When an installer opens an actuator to connect it, this part keeps fingers and loose wire strands off the circuit board, yet leaves the terminals and setting switches within reach and the status lamp in sight. It lies on three lugs 13.4 mm above the board, at 36 mm radius and 72, 180 and 288 degrees, each with an M4 screw through it. From the same centre, the terminal block is 36.4 x 10 mm at (-4, 20) and stands 14 mm above the board, with wires entering from the top; the switches are at (8, 1). The lid's four spring fingers, 11.5 mm wide, at 45 degrees and every 90 from there, come in to 40.2 mm radius and bend 0.5 mm further. 10,000 a year.

The lamp has to shine through, so I mould it in clear polycarbonate, which also takes a slipped screwdriver without cracking. It is a 2 mm plate of 39.3 mm radius, which leaves 0.9 mm to the lid's fingers, more than the 0.5 mm they bend. Between the fingers it widens into three round lobes with 4.5 mm holes, so the screws in the lugs hold it too.

The terminal block comes up 0.6 mm into the plate's thickness, through a window with 0.8 mm of play all round. A strand could still slip down that gap and sideways onto the board. A skirt, 1.3 mm thick, therefore reaches 5 mm down round the block.

The switches get a window of 13 x 16 mm, wide enough for a fingertip or a small screwdriver. Its corners are rounded with 2 mm, so that cracks don't start there. Skirt and windows taper by 1 degree or stand straight along the mould's one opening direction, so no slides are needed.

The part in FreeCAD (millimetres):

```python
"""Board guard. Covers the electronics and leaves the terminals and the setting switch open.

Z = 0 is the plate's underside, which lies on the lugs 13.4 above the board; +Z points away from the board.
"""

import math
import FreeCAD as App
import Part
from FreeCAD import Vector

M4_HOLE = 4.5
COLUMN_R = 36
COLUMN_ANGLES = (72, 180, 288)
TERMINALS = (-4, 20)
TERMINAL_SIZE = (36.4, 10)
GUARD_R, GUARD_T, GUARD_PLAY, GUARD_SKIRT_T, GUARD_SKIRT_H = 39.3, 2, 0.8, 1.4, 5
SETTING_SWITCH, GUARD_WINDOW = (8, 1), (13, 16)
LUG_R = 5.5
LUG_FILLET = 1
TAPER = math.tan(math.radians(1))


def polar(radius, angle):
    return Vector(radius * math.cos(math.radians(angle)), radius * math.sin(math.radians(angle)), 0)


COLUMNS = [polar(COLUMN_R, angle) for angle in COLUMN_ANGLES]


def rounded_rectangle(centre, size, radius, z=0):
    dx, dy = size[0] / 2 - radius, size[1] / 2 - radius
    arcs = []
    for i, (sx, sy) in enumerate([(1, 1), (-1, 1), (-1, -1), (1, -1)]):
        corner = Vector(centre[0] + sx * dx, centre[1] + sy * dy, z)
        circle = Part.Circle(corner, Vector(0, 0, 1), radius)
        arcs.append(circle.toShape(i * math.pi / 2, (i + 1) * math.pi / 2))
    edges = []
    for i, arc in enumerate(arcs):
        following = arcs[(i + 1) % 4]
        edges += [arc, Part.LineSegment(arc.Vertexes[-1].Point, following.Vertexes[0].Point).toShape()]
    return Part.Wire(edges)


def terminal_block(low_z, low_margin, high_z, high_margin):
    """A tapered block round the terminals, with the given margins at its two ends."""
    wires = [
        rounded_rectangle(TERMINALS, [size + 2 * margin for size in TERMINAL_SIZE], margin, z)
        for z, margin in ((low_z, low_margin), (high_z, high_margin))
    ]
    return Part.makeLoft(wires, True, True)


def guard_window():
    height = GUARD_SKIRT_H + GUARD_T
    return terminal_block(-GUARD_SKIRT_H, GUARD_PLAY, GUARD_T, GUARD_PLAY + height * TAPER)


def plate_outline():
    """The round plate with a lug at each column, filleted where they meet."""
    fillet_r = GUARD_R + LUG_FILLET
    lug_reach = LUG_R + LUG_FILLET
    turn = math.degrees(math.acos((COLUMN_R**2 + fillet_r**2 - lug_reach**2) / (2 * COLUMN_R * fillet_r)))

    def fillet_points(angle, column):
        centre = polar(fillet_r, angle)
        on_rim = polar(GUARD_R, angle)
        on_lug = column + (centre - column) * (LUG_R / lug_reach)
        inward = (on_rim + on_lug) * 0.5 - centre
        middle = centre + inward * (LUG_FILLET / inward.Length)
        return on_rim, middle, on_lug

    edges = []
    for i, (angle, column) in enumerate(zip(COLUMN_ANGLES, COLUMNS)):
        rim_1, middle_1, lug_1 = fillet_points(angle - turn, column)
        rim_2, middle_2, lug_2 = fillet_points(angle + turn, column)
        next_angle = COLUMN_ANGLES[i + 1] if i + 1 < len(COLUMN_ANGLES) else COLUMN_ANGLES[0] + 360
        edges += [
            Part.Arc(rim_1, middle_1, lug_1).toShape(),
            Part.Arc(lug_1, polar(COLUMN_R + LUG_R, angle), lug_2).toShape(),
            Part.Arc(lug_2, middle_2, rim_2).toShape(),
            Part.Arc(rim_2, polar(GUARD_R, (angle + next_angle) / 2), polar(GUARD_R, next_angle - turn)).toShape(),
        ]
    return Part.Wire(edges)


skirt = GUARD_PLAY + GUARD_SKIRT_T
guard = Part.Face(plate_outline()).extrude(Vector(0, 0, GUARD_T))
guard = guard.cut(Part.Face(rounded_rectangle(SETTING_SWITCH, GUARD_WINDOW, 2)).extrude(Vector(0, 0, GUARD_T)))
for column in COLUMNS:
    guard = guard.cut(Part.makeCylinder(M4_HOLE / 2, GUARD_T, column))
# a skirt round the terminals
guard = guard.fuse(terminal_block(-GUARD_SKIRT_H, skirt - GUARD_SKIRT_H * TAPER, 0, skirt))
guard = guard.cut(guard_window()).removeSplitter()

result = guard
Part.show(result)
```
